Electromagnet body for a spring-applied brake; 4,000 a year. Depths count from the pole face, angles from horizontal.

- Armature Ø148, 0.3 to 0.6 in front.
- Coil on bobbin: Ø85.2 to Ø115, 23 long, to be potted. Cable bush Ø8 at 106°, 14 deep.
- Hub Ø38 turns inside.
- Radius 66: M10 x 1 spacer screws (90, 210, 330°) reach 13 deep, later 15, threaded over their last 12 mm, with M6 bolts through; springs Ø10 (30, 150, 270°), seated 21 deep; Ø5 release rods (0, 180°) with Ø8.9 guides behind.
- Release yoke: its heels press on the rear face, 54.5 to 59.5 to each side of the axis.
- Radius 30: four springs (from 45°) on Ø10.3 plungers, backed by an M74 x 1.5 ring that moves from 28 to 32.5 deep; its M5 lock screw at 270°, 43 deep.
- Dust band bead, 1.6 x 1.5, 3.2 deep.

Springs push 910 N. Damp, dusty.

Flux, threads and an awkward shape suit ductile iron, sand cast. Casting the coil groove saves cutting most of its 130 cm³ out of each piece. Turning, drilling and zinc plating follow.

The groove runs from Ø85 to Ø118 and is 25 deep, so potting covers the coil in front and outside. Behind it 7 mm of iron closes the magnetic path. The Ø42 bore clears the hub by 2 mm.

Outside the groove, the Ø150 rim holds everything at radius 66. The spring pockets are blind at 21. They leave only 1.75 mm to the groove, which I accept because that wall carries little load. The spacer holes are opened to 10.2 for 4 mm, so the screws' plain part never meets the thread.

The inner spring holes go through to the ring. A Ø92 collar at the back carries the ring's thread and lock screw and leaves the flat rear face free outside it. The ring's thread ends in a relief groove at the floor, Ø75 and 4 mm wide, from 28 to 32 deep. Without it the turning tool has no room to run out, and the ring would jam a millimetre or so short of its seat. Right in, the ring still has 3 mm of full thread to hold it, two turns.

The model, in CadQuery:

```python
"""Magnet body."""

import math

import cadquery as cq

BRAKE_D = 150
BRAKE_BOLT_R = 66
WEAR = 2
BRAKE_ANGLES = (90, 210, 330)
POCKET_ANGLES = (30, 150, 270)
PLUNGER_ANGLES = (45, 135, 225, 315)
SLEEVE_D = 10
SLEEVE_PITCH = 1
SLEEVE_SINK, SLEEVE_TAP, SLEEVE_DRILL = WEAR + 2, 17, 19
MAGNET_L, MAGNET_BORE, GROOVE_IN, GROOVE_OUT, GROOVE_DEPTH = 32, 42, 42.5, 59, 25
SPRING_R = 30
SPRING_HOLE = 10.5
SPRING_DEPTH = 21
PLUNGER_L = 7
RING_D, RING_PITCH, RING_TURNS, RING_L, RING_THREAD_L, RING_NECK = 74, 1.5, 3, 21, 8, 66
RING_Z = SPRING_DEPTH + PLUNGER_L
RELIEF_D, RELIEF_L = 75, 4  # where the tool runs out of the ring's thread
COLLAR_D, COLLAR_Z, LOCK_ANGLE, LOCK_D = 92, RING_Z + RING_L, 270, 5
LOCK_Z = RING_Z + RING_THREAD_L + RING_TURNS * RING_PITCH + LOCK_D / 2
BEAD_Z = 3
BEAD_W = 2
BEAD_H = 1.5
LEAD_Z = 14
LEAD_ANGLE = 106
LEAD_HOLE = 8
TIE_D = 9
TIE_GUIDE_L = 22


def turned(*corners):
    """Revolves an outline of (r, z) about z."""
    return cq.Workplane("XZ").polyline(corners).close().revolve(360, (0, 0, 0), (0, 1, 0))


def ring(outer, bore, start, end):
    return turned((bore / 2, start), (outer / 2, start), (outer / 2, end), (bore / 2, end))


def radial(angle, r, z):
    """A plane that faces away from the axis; its x runs along the axis."""
    x, y = math.cos(math.radians(angle)), math.sin(math.radians(angle))
    return cq.Plane(origin=(r * x, r * y, z), xDir=(0, 0, 1), normal=(x, y, 0))


MAGNET_BACK = [(COLLAR_D / 2 - 1, COLLAR_Z), (COLLAR_D / 2, COLLAR_Z - 1), (COLLAR_D / 2, MAGNET_L), (BRAKE_D / 2 - 1, MAGNET_L), (BRAKE_D / 2, MAGNET_L - 1)]
COLLAR_MOUTH = [(RING_D / 2 + 0.5, COLLAR_Z), (RING_D / 2 + 0.5, LOCK_Z - 3.5)]

front = cq.Workplane("XY")
back = cq.Workplane("XY", origin=(0, 0, MAGNET_L))

part = (
    turned((BRAKE_D / 2, 0), *reversed(MAGNET_BACK), *COLLAR_MOUTH, (RING_D / 2, COLLAR_MOUTH[1][1]),
           (RING_D / 2, RING_Z + RELIEF_L), (RELIEF_D / 2, RING_Z + RELIEF_L), (RELIEF_D / 2, RING_Z),
           (MAGNET_BORE / 2, RING_Z), (MAGNET_BORE / 2, 0))
    .cut(ring(2 * GROOVE_OUT, 2 * GROOVE_IN, 0, GROOVE_DEPTH))
    .cut(ring(BRAKE_D, BRAKE_D - 2 * BEAD_H, BEAD_Z, BEAD_Z + BEAD_W))
    .copyWorkplane(front)
    .polarArray(SPRING_R, PLUNGER_ANGLES[0], 360, len(PLUNGER_ANGLES))
    .circle(SPRING_HOLE / 2)
    .cutBlind(RING_Z)
    .copyWorkplane(front)
    .polarArray(BRAKE_BOLT_R, POCKET_ANGLES[0], 360, len(POCKET_ANGLES))
    .circle(SPRING_HOLE / 2)
    .cutBlind(SPRING_DEPTH)
)

for d, depth in ((6.6, MAGNET_L), (SLEEVE_D + 0.2, SLEEVE_SINK), (SLEEVE_D, SLEEVE_TAP), (SLEEVE_D - SLEEVE_PITCH, SLEEVE_DRILL)):
    part = (
        part.copyWorkplane(front)
        .polarArray(BRAKE_BOLT_R, BRAKE_ANGLES[0], 360, len(BRAKE_ANGLES))
        .circle(d / 2)
        .cutBlind(depth)
    )

part = (
    part.copyWorkplane(back)
    .polarArray(BRAKE_BOLT_R, 0, 360, 2)
    .cboreHole(5.5, TIE_D, TIE_GUIDE_L)
    .cut(cq.Workplane(radial(LEAD_ANGLE, GROOVE_OUT - 1, LEAD_Z)).circle(LEAD_HOLE / 2).extrude(20))
    .cut(cq.Workplane(radial(LOCK_ANGLE, RING_NECK / 2, LOCK_Z)).circle(LOCK_D / 2).extrude(20))
)

result = part
```
